A robot arm's base has a connector box with a hatch in its flat iron roof. This part closes the hatch and carries the backup battery gear below it. Positions are from the hatch's centre, x across and y along.

- Hatch: 46 x 138 mm, corners R7.
- Roof threads: M4 at (±31, ±76).
- Also to be covered: two 8 mm counterbores in the roof at (31, ±36), with cable-clamp screws in them.
- Circuit board: hangs on four M3 threaded spacers at (±15.5, 0.5) and (±15.5, 61.5).
- Cell holder: two M3 inserts at (0, -22) and (0, -52).
- Free roof: x ±40, y ±87.
- Load: under 0.2 kg. Dust and some coolant splash.
- The cells are changed every year or two, from above.
- 1,000 a year.

The lid is a flat plate that lifts out with board and cells attached, so the cells are changed in the open and not through a 46 mm slot. The load is trivial, so 1.9 mm mild steel is enough. It is laser-cut, with no bends, and zinc-plated against splash.

The size is 76 x 166 mm with R6 corners. It overlaps the hatch by 15 mm at the sides and 14 mm at the ends, which gives sealant a land and puts the M4 screws near the middle of it. The width also covers the two counterbores, whose outer edges lie at x = 35, with 3 mm to spare. The plate stays 2 mm inside the free roof across and 4 mm along.

There are ten plain holes: four of 4.5 mm for the roof, and six of 3.4 mm for the spacers and the cell holder. The screws through the lid all go in from above.

The part in build123d (millimetres):

```python
"""Battery lid."""

import math
from typing import NamedTuple
from build123d import *

X, Y, Z = Vector(1, 0, 0), Vector(0, 1, 0), Vector(0, 0, 1)


def facing(normal, x=0, y=0, z=0):
    """A work plane square to one of the main axes."""
    return Plane((x, y, z), x_dir=Y if normal.X else X, z_dir=normal)


def corners(along, across):
    return [(u * along / 2, v * across / 2) for u, v in ((1, 1), (-1, 1), (-1, -1), (1, -1))]


FLOOR = Pos(0, 0, 21)  # where the base stands in the whole arm; the lid's shape does not depend on it
THIN_SHEET = 1.9
METRIC = {3: (0.5, 3.4, 5.5, 2.5, 6.5), 4: (0.7, 4.5, 7, 3, 8), 5: (0.8, 5.5, 8.5, 4, 10), 6: (1, 6.6, 10, 5, 11),
          8: (1.25, 9, 13, 6, 14.5), 10: (1.5, 11, 16, 8, 18), 12: (1.75, 13.5, 18, 10, 20), 20: (2.5, 22, 30, 17, 34)}
BOX_TOP = 165
HATCH_X = -235
LID = (76, 166)
BOARD_Y = 31
CELLS_Y = -37


class Bolts(NamedTuple):
    """A row of screws. The thread begins on face, in the link's frame; the heads, or their washers, bear grip above it."""
    body: str
    link: Location
    face: Plane
    spots: list
    m: int
    length: float
    grip: float
    norm: str = "ISO4762"
    washer: float = 0

    @property
    def size(self):
        return f"{self.norm} M{self.m}x{self.length}"

    @property
    def depth(self):
        return self.length - self.grip - self.washer + 1.5 * METRIC[self.m][0]

    @property
    def seat(self):
        return self.face.offset(self.grip)

    def on(self, face):
        """The same row, seen in the frame of a piece."""
        return self._replace(face=face)


BUTTON = "ISO7380"
LID_BOLTS = Bolts("base", FLOOR, facing(Z, HATCH_X, 0, BOX_TOP), corners(62, 152), 4, 8, THIN_SHEET, BUTTON)
STANDOFF_BOLTS = Bolts("base", FLOOR, facing(Z, HATCH_X, BOARD_Y, BOX_TOP), corners(31, 61), 3, 6, THIN_SHEET, BUTTON)
CELL_BOLTS = Bolts("base", FLOOR, facing(Z, HATCH_X, CELLS_Y, BOX_TOP), [(0, -15), (0, 15)], 3, 6, THIN_SHEET, BUTTON)
CUT = Mode.SUBTRACT


def outline(points, radius=0):
    face = Face(Wire.make_polygon([(x, y, 0) for x, y in points]))
    if face.normal_at().Z < 0:
        return outline(points[::-1], radius)
    return face.fillet_2d(radius, face.vertices()) if radius else face


def oblong(size, at=(0, 0), radius=0):
    return outline([(at[0] + x, at[1] + y) for x, y in corners(*size[:2])], radius)


def disc(d, at=(0, 0)):
    return Face(Wire.make_circle(d / 2, Plane((*at, 0))))


def pad(sketch, start, end, on=Plane.XY, mode=Mode.ADD, draft=0):
    """Extrudes a sketch between two heights over a plane; with draft it narrows toward the end."""
    faces = [on.offset(start) * f for f in sketch.faces()]
    if draft:
        way = on.z_dir * (end - start)
        faces = [f if f.normal_at().dot(way) > 0 else -f for f in faces]
    return extrude(faces, abs(end - start), dir=on.z_dir * math.copysign(1, end - start), taper=draft, mode=mode)


def holes(face, spots, d, depth):
    extrude([face * disc(d, p) for p in spots], depth, dir=-face.z_dir, mode=CUT)


def cleared(bolts, sunk=0):
    """Clearance holes, with a counterbore so deep."""
    holes(bolts.seat, bolts.spots, METRIC[bolts.m][1], bolts.grip)
    if sunk:
        holes(bolts.seat.offset(sunk), bolts.spots, METRIC[bolts.m][4], sunk)


with BuildPart() as lid:
    pad(oblong(LID, radius=6), 0, THIN_SHEET)
    for bolts in (LID_BOLTS, STANDOFF_BOLTS, CELL_BOLTS):
        cleared(bolts.on(facing(Z, y=bolts.face.origin.Y)))

result = lid.part
```
